The encoder lead leaves through the side of a small plastic cover, where it needs an anchor and a seal. Datum: the port's centre on the cover's face; x along the motor, y across it.

1. Cover: side from x −6.7 to 6.3. The port is 4.8 in x by 7.4 in y. Pilot holes for 2.2 mm thread-forming screws with 4.2 heads are at y ±9.5.
2. Gasket round the port: 11.6 by 13.8, 1.5 thick, to be squeezed to 1.2.
3. Lead: 6 mm, straight out. Its crimped ferrule has a flange 9 in x by 10.6 in y, 0.5 thick, and is 2.5 long overall. Pull, push and twist must not reach the cores.
4. Rubber sleeve: 8.7 x 5.7, 5 long.
5. IP54, about 90 °C, at most 20 high; 20,000 a year.

The cover's side is only 13 mm long, so this is a narrow plate, 11.6 by 27, with a screw beyond each end of the gasket. It is moulded in PA6-GF30 V0.

Each end stands on a foot 1.2 high. The feet meet the cover and fix the gasket's squeeze, however hard the screws are driven.

A pocket 0.5 deep in the underside takes the ferrule's oblong flange with 0.1 mm a side, so the lead cannot turn. The plate stops it pulling out. The flange is larger than the port, so gasket and cover behind it stop it going in.

The neck is 11.2 across and rises to 11.4. It leaves 1.8 mm beside the screw heads. The sleeve is squeezed in an 8.4 seat and lengthens to fill the 6.7 mm between the ferrule and a 1 mm lip at the top.

CAD program (FreeCAD, mm):

```python
"""Feedback outlet. A plate with a neck, on a foot at each end; z = 0 is the cover's face. The gasket presses the ferrule's flange into its pocket."""

import math

import FreeCAD as App
import Part
from FreeCAD import Vector

LEAD_IN = 0.5
MOULD_DRAFT = 1
GASKET_SQUEEZED = 1.2
BOX_R = 3.5
NECK_WALL = 1.4
FEEDBACK_D = 6
FEEDBACK_SLEEVE = (8.4, 5)
GLAND_L, GLAND_W, GLAND_T, GLAND_NECK_H, GLAND_SCREW_Y, GLAND_FOOT_Y, FEEDBACK_FLANGE = 27, 11.6, 3.4, 11.4, 9.5, 7.1, (9, 10.6)
GLAND_HOLE = 2.5
NECK_LIP = 1
FERRULE_T = 0.5
FERRULE_PLAY = 0.2


def rounded_rectangle(width, length, radius, z):
    """A wire at height z, centred on the Z axis."""
    x, y = width / 2 - radius, length / 2 - radius
    arcs = []
    for k, (cx, cy) in enumerate([(x, y), (-x, y), (-x, -y), (x, -y)]):
        circle = Part.Circle(Vector(cx, cy, z), Vector(0, 0, 1), radius)
        arcs.append(Part.ArcOfCircle(circle, k * math.pi / 2, (k + 1) * math.pi / 2))
    edges = []
    for k, arc in enumerate(arcs):
        edges.append(arc.toShape())
        edges.append(Part.makeLine(arc.EndPoint, arcs[(k + 1) % 4].StartPoint))
    return Part.Wire(edges)


def neck_bore(cable, sleeve, start, top):
    """The seat of a lead's rubber sleeve, from start up to a lip at the neck's top."""
    seat, lip = sleeve[0] / 2, cable / 2 + 0.2
    lead_in = Part.makeCone(seat + 0.3, seat, LEAD_IN, Vector(0, 0, start))
    grip = Part.makeCone(seat, seat - 0.1, top - NECK_LIP - start - LEAD_IN, Vector(0, 0, start + LEAD_IN))
    mouth = Part.makeCone(lip + 0.05, lip, NECK_LIP, Vector(0, 0, top - NECK_LIP))
    return lead_in.multiFuse([grip, mouth])


rim, neck = GASKET_SQUEEZED, FEEDBACK_SLEEVE[0] / 2 + NECK_WALL

inset = (GLAND_T - rim) * math.tan(math.radians(MOULD_DRAFT))
plate = Part.makeLoft([
    rounded_rectangle(GLAND_W, GLAND_L, BOX_R, rim),
    rounded_rectangle(GLAND_W - 2 * inset, GLAND_L - 2 * inset, BOX_R - inset, GLAND_T),
], True, True)

feet = Part.Face(rounded_rectangle(GLAND_W, GLAND_L, BOX_R, 0)).extrude(Vector(0, 0, rim))
feet = feet.cut(Part.makeBox(GLAND_W + 2, 2 * GLAND_FOOT_Y, rim + 2, Vector(-GLAND_W / 2 - 1, -GLAND_FOOT_Y, -1)))

tube = Part.makeCone(neck, neck - 0.2, GLAND_NECK_H - GLAND_T, Vector(0, 0, GLAND_T))
tube = tube.makeFillet(0.8, [e for e in tube.Edges if e.BoundBox.ZMin > GLAND_NECK_H - 0.01])

part = plate.multiFuse([feet, tube]).removeSplitter()
part = part.cut(neck_bore(FEEDBACK_D, FEEDBACK_SLEEVE, rim + FERRULE_T, GLAND_NECK_H))

pocket = rounded_rectangle(*[size + FERRULE_PLAY for size in FEEDBACK_FLANGE], 1, rim)
part = part.cut(Part.Face(pocket).extrude(Vector(0, 0, FERRULE_T)))

for y in (-GLAND_SCREW_Y, GLAND_SCREW_Y):
    part = part.cut(Part.makeCone(GLAND_HOLE / 2 + 0.05, GLAND_HOLE / 2, GLAND_T, Vector(0, y, 0)))

result = part.removeSplitter()
Part.show(result)
```
